In two corners of a robot's waist, open to the end and to one side, sits a 22 mm panel device: a selector switch or a buzzer. The bracket holds it under a steel tray.

From the device's axis and the panel's front face:
- Device: 22 mm threaded neck, 28 mm bezel, body 36 mm deep, ring nut 28 mm across behind the panel.
- Tray underside 22 mm above, with two 4.5 mm holes 12 mm in front of the face, 10 mm to the open side and 15 mm to the other. Screws come from above; no hand reaches underneath.
- A cover's ledge, which rises inward by 1°, lies 21 to 22 mm below.
- The device's body must not be exposed at the open side.
- A hand pushes with 100 N.

2,000 are needed each year.

Three faces are needed: one for the device, one to hide its body, one to hang from. All come from a single 2 mm S235 blank with two bends, laser-cut and powder-coated.

The face has a 22.3 mm hole and ends 19 mm below the axis, 2 above the ledge's highest point. The cheek on the open side runs back 42 mm and so covers the 36 mm body. The top flange turns forward over the bezel, where the tray's holes are. It starts 5 mm in from the cheek's outer face, so the two bends don't meet in the corner and tear.

Since nobody can hold a nut under the tray, two M4 clinch nuts are pressed into the flange and the screws go in from above.

A 100 N push acts about 21 mm below the flange: 2.1 Nm on 41 x 2 mm of sheet, or 77 MPa. The yield is 235, so it needs no rib.

CAD program (CadQuery, mm):

```python
"""Switch bracket. The black block in the waist's corner: a face with the switch, a cheek, and a flange under the tray.

x = 0 is the device's axis and y = 0 the panel's front face, which looks toward -y. z is the height above the floor: the axis lies at 198, the tray's underside at 220.
"""

import cadquery as cq

CLINCH = {4: (5.4, 7.9), 5: (6.4, 8.7)}  # self-clinching nuts: hole, body
LEDGE_Z = 175
THIN = 2
TRAY_Z = 220
SWITCH_AT = (182, 312, 198)


def bent(plane, offset, points, depth, inside, outside):
    """A sheet with one bend, with inside radius THIN; inside and outside are points on the bend's two edges."""
    return (
        cq.Workplane(plane)
        .workplane(offset=offset)
        .polyline(points)
        .close()
        .extrude(depth)
        .edges(cq.selectors.NearestToPointSelector(inside))
        .fillet(THIN)
        .edges(cq.selectors.NearestToPointSelector(outside))
        .fillet(2 * THIN)
    )


SWITCH_FOOT = [(-10, -12), (15, -12)]

low = LEDGE_Z + 4
top = low + 34

face_and_cheek = bent(
    "XY",
    low,
    [(-23, 42), (-23, 0), (23, 0), (23, THIN), (-23 + THIN, THIN), (-23 + THIN, 42)],
    34,
    inside=(-23 + THIN, THIN, low + 17),
    outside=(-23, 0, low + 17),
)
flange = bent(
    "YZ",
    -18,
    [(-20, TRAY_Z - THIN), (0, TRAY_Z - THIN), (0, top), (THIN, top), (THIN, TRAY_Z), (-20, TRAY_Z)],
    41,
    inside=(2.5, 0, TRAY_Z - THIN),
    outside=(2.5, THIN, TRAY_Z),
)

switch_hole = (
    cq.Workplane("XZ", origin=(0, THIN, 0))
    .moveTo(0, SWITCH_AT[2])
    .circle(22.3 / 2)
    .extrude(THIN)
)
foot_holes = (
    cq.Workplane("XY")
    .workplane(offset=TRAY_Z - THIN)
    .pushPoints(SWITCH_FOOT)
    .circle(CLINCH[4][0] / 2)
    .extrude(THIN)
)

result = face_and_cheek.union(flange).cut(switch_hole).cut(foot_holes)
```
